Control and motor leads, 4 to 7 mm thick, run from front to rear on both sides of a camera pedestal's column, and something must keep them away from a moving steering chain and belt. The leads pass about 152 mm from the column's centreline, most of them between 220 and 290 mm above the floor, and one on the left at 169 mm. The motor leads, one on each side, turn off outward at or before the middle of the column. The base plate's top is at 150 mm, with M5 threads 135 mm from the centreline and 55 mm either side of the middle; an opening in the plate starts at 155 mm. The column's fittings reach out to 115 mm, and the cover's underside is at 326 mm. Each pedestal needs two, so 160 a year, and the only load is the leads' own weight.

The leads need a wall to lie against and places to tie them at different heights. A single folded L of 1.52 mm galvanised sheet gives both; the load is too small to ask for more.

The upright's outer face stands at 150 mm, so the leads lie directly on it. It is 150 mm long and rises to 296 mm, which leaves 30 mm under the cover. The foot is turned inward, since the plate's opening begins 5 mm outside the upright, and has two 5.5 mm holes over the threads.

Sixteen 6 mm holes take cable ties. They stand in two columns, 126 mm apart, so each lead that runs the rail's whole length is held near both ends. The motor leads turn off before the rear column of holes, and are tied at the front one only. Six rows at a pitch of 14 mm, from 217 to 287 mm high, let most leads be tied close to the height at which they run. The left-hand lead at 169 mm runs 48 mm below the lowest of these, so two more rows stand at 161 and 175 mm. The lead lies between them, and its ties pass through both. The lowest holes end 4.5 mm above the bend, so that folding doesn't distort them. The right-hand rail doesn't need these two rows, but stays the same part.

The part in build123d (millimetres):

```python
"""Cable rail. The leads to the rear are tied to its holes, clear of the chain and the belt."""

from build123d import *

CHASSIS_Z1 = 150
TRAY_T = 1.52
RAIL_X, RAIL_HALF, RAIL_TOP, RAIL_FOOT, RAIL_SCREW = 150, 75, 296, 26, (135, 55)
X = Vector(1, 0, 0)
Z = Vector(0, 0, 1)


def facing(point, way, across=None):
    """A place at point whose z looks along way."""
    return Plane(Vector(point), x_dir=across, z_dir=Vector(way)).location


def outline(points, plane=Plane.XY):
    """A face through corners (u, v); a third number rounds that corner."""
    face = Face(Wire.make_polygon([p[:2] for p in points]))
    for u, v, r in (p for p in points if len(p) > 2):
        face = face.fillet_2d(r, [face.vertices().sort_by_distance((u, v, 0))[0]])
    return plane * face


def half_section(points):
    """The half section of a turned piece through corners (r, z); a third number chamfers that corner."""
    corners = []
    for before, p, after in zip([points[-1], *points], points, [*points[1:], points[0]]):
        here = Vector(p[:2])
        corners += [here + (Vector(q[:2]) - here).normalized() * p[2] for q in (before, after)] if len(p) > 2 else [here]
    return Face(Wire.make_polygon([(c.X, 0, c.Y) for c in corners]))


def strip_section(points, t, r, plane):
    """The section of sheet t thick that lies left of the line through points, bent with the inside radius r."""
    p = [Vector(q) for q in points]
    ways = [(b - a).normalized() for a, b in zip(p, p[1:])]
    left = [Z.cross(w) for w in ways]
    near, far = [tuple(p[0])[:2]], [tuple(p[0] + left[0] * t)[:2]]
    for k in range(1, len(p) - 1):
        turns_left = ways[k - 1].cross(ways[k]).Z > 0
        other = p[k] + (left[k - 1] + left[k]) * (t / (1 + left[k - 1].dot(left[k])))
        near.append((p[k].X, p[k].Y, r + t if turns_left else r))
        far.append((other.X, other.Y, r if turns_left else r + t))
    return outline([*near, tuple(p[-1])[:2], tuple(p[-1] + left[-1] * t)[:2], *far[::-1]], plane)


def drilled(at, along, d, depth, **more):
    """A hole that starts at a point; more: countersink, ream, flat."""
    return dict(at=Vector(at), along=Vector(along).normalized(), d=d, depth=depth, **more)


def drill(holes):
    """Cuts the holes from the part that is being built."""
    tools = []
    for h in holes:
        r, mouth = h.get("ream", h["d"]) / 2, h.get("tap", h.get("ream", h["d"])) / 2
        side = [(mouth, -2), (mouth, h["tap_depth"]), (r, h["tap_depth"])] if "tap" in h else [(r, -2)]
        if "countersink" in h:
            side = [(h["countersink"] / 2, -2), (h["countersink"] / 2, 0), (r, h["countersink"] / 2 - r)]
        section = half_section([(0, -2), *side, (r, h["depth"]), (0, h["depth"] + (0 if h.get("flat") else 0.6 * r))])
        tools.append(Solid.revolve(section, 360, Axis.Z).moved(facing(h["at"], h["along"])))
    add(tools, mode=Mode.SUBTRACT)


with BuildPart() as rail:
    line = [(RAIL_X - RAIL_FOOT, CHASSIS_Z1), (RAIL_X, CHASSIS_Z1), (RAIL_X, RAIL_TOP)]
    extrude(strip_section(line, TRAY_T, 2, Plane.XZ), amount=RAIL_HALF, both=True)
    drill([drilled((RAIL_SCREW[0], s * RAIL_SCREW[1], CHASSIS_Z1), Z, 5.5, 3) for s in (-1, 1)])
    drill([drilled((RAIL_X, s * (RAIL_HALF - 12), RAIL_TOP - 9 - 14 * k), -X, 6, 3) for s in (-1, 1) for k in (*range(6), 8, 9)])  # the last two rows hold the low lead on the left

result = rail.part
```
